The closed rear end of a small air cylinder is yours. It seals the tube, lets air in and out, and stops the piston on its return.

Measure from the tube's seating face. The tube has a 25.4 mm bore and 32 mm outside diameter, and is sealed by a 21.95 × 1.78 O-ring. Four tie rods, 4.15 mm over their threads, stand on a 26.2 mm square and end 9.7 mm behind that face. Each takes a round nut, 6.8 mm diameter and 9.5 long, which must engage 5.5 mm of thread and is turned by a key from behind.

The piston lands on a urethane washer, 12.7 × 19.05 × 6.35 mm, whose face stands 6.5 mm inside the tube. Air must reach the whole piston face even then. The 1/8 NPT port faces up.

Pressure is 10 bar, and shocks on the washer reach 4.3 kN. The machine's surface lies 19.05 mm below the axis. Keep the cap short. Quantity: 1,500 yearly.

Length is what I fight for, and the port sets it. A 1/8 NPT thread in a 12.7 mm block leaves 1.2 mm of wall on each side. That is thin, so fittings mustn't be overtightened, but a thicker block would lengthen the slide.

Air can't go straight from the port into the spigot, so a 4 mm hole in the port's floor meets a 5 mm duct on the axis. The hole is set 2.2 mm toward the tube, so all of it opens into the duct. A 3 mm slot under the washer spreads the air over the piston.

The blank is 35 mm square 6061-T6 bar. The spigot, its O-ring groove and the washer's pocket are turned; the rest is milled. The pocket narrows from 19.05 mm at the floor to 18.4 at the throat, which keeps the washer in.

Nut seats lie 4.2 mm behind the tube face, where 5.5 mm of rod remains. Their 7 mm counterbores leave 0.9 mm to the block's sides.

The model, in CadQuery:

```python
"""Cap."""

import cadquery as cq

PORT_THREAD = 10.24
PORT_DRILL = 9.1  # the smallest hole that the mill taps to this size; the standard's 8.7 gives fuller crests, and compound fills the difference
LEAD_IN = 0.4  # chamfer on the spigot's end and at the mouth of the bumper's pocket
EDGE = 0.3  # chamfer at the mouths of the tie-rod holes and their counterbores
TIE_CLEAR = 4.5
BORE = 25.4  # 1 in
BLOCK, BLOCK_R = 35, 0.8
CAP_L = 12.7
TIE_SQUARE = 26.2
SPIGOT_D, SPIGOT_L = BORE - 0.1, 4.5
RING_GROOVE_D, RING_GROOVE_W = 22.6, 2.5
BUMPER_OD = 19.05
BUMPER_T = 6.35
BUMPER_PROUD = 2  # it gives 0.8 on a working stroke, and takes 6 J before the piston meets metal
POCKET_D, POCKET_DEPTH = BUMPER_OD, BUMPER_T - BUMPER_PROUD  # at its floor
POCKET_THROAT = 18.4  # the pocket is a dovetail, and the bumper swells out behind its throat
AIR_SLOT_L, AIR_SLOT_W, AIR_SLOT_DEPTH = 21, 3, POCKET_DEPTH + 0.8  # lets air round the bumper and over the whole piston
PORT_BACK = 6.35  # from the end of the tube
PORT_MOUTH = 10.5
PORT_THREAD_L = 10  # to the tip of a short-projection taper tap: 8.1 of full thread, where a fitting needs 6.9 and a turn of tolerance
CAP_PORT_DEPTH = 11.5
FEED_D, FEED_OFFSET = 4, 2.2  # hole in the floor of the cap's port, set off toward the tube
FEED_DEPTH = BLOCK / 2 + 1
DUCT_D, DUCT_DEPTH = 5, SPIGOT_L + PORT_BACK  # along the axis of the cap
SLEEVE_CBORE, SLEEVE_CBORE_DEPTH = 7, 8.5
TIE_PLACES = [(u * TIE_SQUARE / 2, v * TIE_SQUARE / 2) for u, v in ((-1, -1), (1, -1), (1, 1), (-1, 1))]


def chamfered_hole(places, d, depth, lead_in=LEAD_IN):
    """A flat-bottomed hole with a 90 degree lead-in, at the current locations."""
    return places.cskHole(d, d + 2 * lead_in, 90, depth)


def end_block(length, port_depth):
    """The block with its spigot, bumper pocket and port. Origin in the face that the tube seats on; the spigot points to +z, the port to +y."""
    port = cq.Workplane(cq.Plane((0, BLOCK / 2, -PORT_BACK), (1, 0, 0), (0, 1, 0)))
    block = cq.Workplane("XY").rect(BLOCK, BLOCK).extrude(-length).edges("|Z").fillet(BLOCK_R)
    # Spigot with its O-ring groove, the bumper's pocket and the air slot
    spigot = cq.Workplane("XY").circle(SPIGOT_D / 2).extrude(SPIGOT_L).faces(">Z").edges().chamfer(LEAD_IN)
    groove = (
        cq.Workplane("XY", origin=(0, 0, SPIGOT_L / 2))
        .circle(BORE / 2)
        .circle(RING_GROOVE_D / 2)
        .extrude(RING_GROOVE_W / 2, both=True)
    )
    pocket = (
        cq.Workplane("XZ")
        .polyline(
            [
                (0, SPIGOT_L),
                (POCKET_THROAT / 2 + LEAD_IN, SPIGOT_L),
                (POCKET_THROAT / 2, SPIGOT_L - LEAD_IN),
                (POCKET_D / 2, SPIGOT_L - POCKET_DEPTH),
                (0, SPIGOT_L - POCKET_DEPTH),
            ]
        )
        .close()
        .revolve(360, (0, 0, 0), (0, 1, 0))
    )
    air_slot = cq.Workplane("XY", origin=(0, 0, SPIGOT_L)).slot2D(AIR_SLOT_L, AIR_SLOT_W).extrude(-AIR_SLOT_DEPTH)
    block = block.union(spigot).cut(groove).cut(pocket).cut(air_slot)
    # 1/8 NPT port
    block = block.copyWorkplane(port).pushPoints([(0, 0)]).hole(PORT_DRILL, port_depth)
    return chamfered_hole(
        block.copyWorkplane(port).pushPoints([(0, 0)]), PORT_THREAD, PORT_THREAD_L, (PORT_MOUTH - PORT_THREAD) / 2
    )


feed = cq.Workplane(cq.Plane((0, BLOCK / 2, FEED_OFFSET - PORT_BACK), (1, 0, 0), (0, 1, 0)))
back = cq.Workplane(cq.Plane((0, 0, -CAP_L), (1, 0, 0), (0, 0, -1)))
cap = end_block(CAP_L, CAP_PORT_DEPTH)
# Air way from the port's floor to the middle of the spigot
cap = (
    cap.copyWorkplane(cq.Workplane("XY", origin=(0, 0, SPIGOT_L)))
    .pushPoints([(0, 0)])
    .hole(DUCT_D, DUCT_DEPTH)
    .copyWorkplane(feed)
    .pushPoints([(0, 0)])
    .hole(FEED_D, FEED_DEPTH)
)
# Holes for the tie rods, with the sleeve nuts sunk in from behind
cap = chamfered_hole(cap.copyWorkplane(cq.Workplane("XY")).pushPoints(TIE_PLACES), TIE_CLEAR, CAP_L, EDGE)
cap = chamfered_hole(cap.copyWorkplane(back).pushPoints(TIE_PLACES), SLEEVE_CBORE, SLEEVE_CBORE_DEPTH, EDGE)

result = cap
```
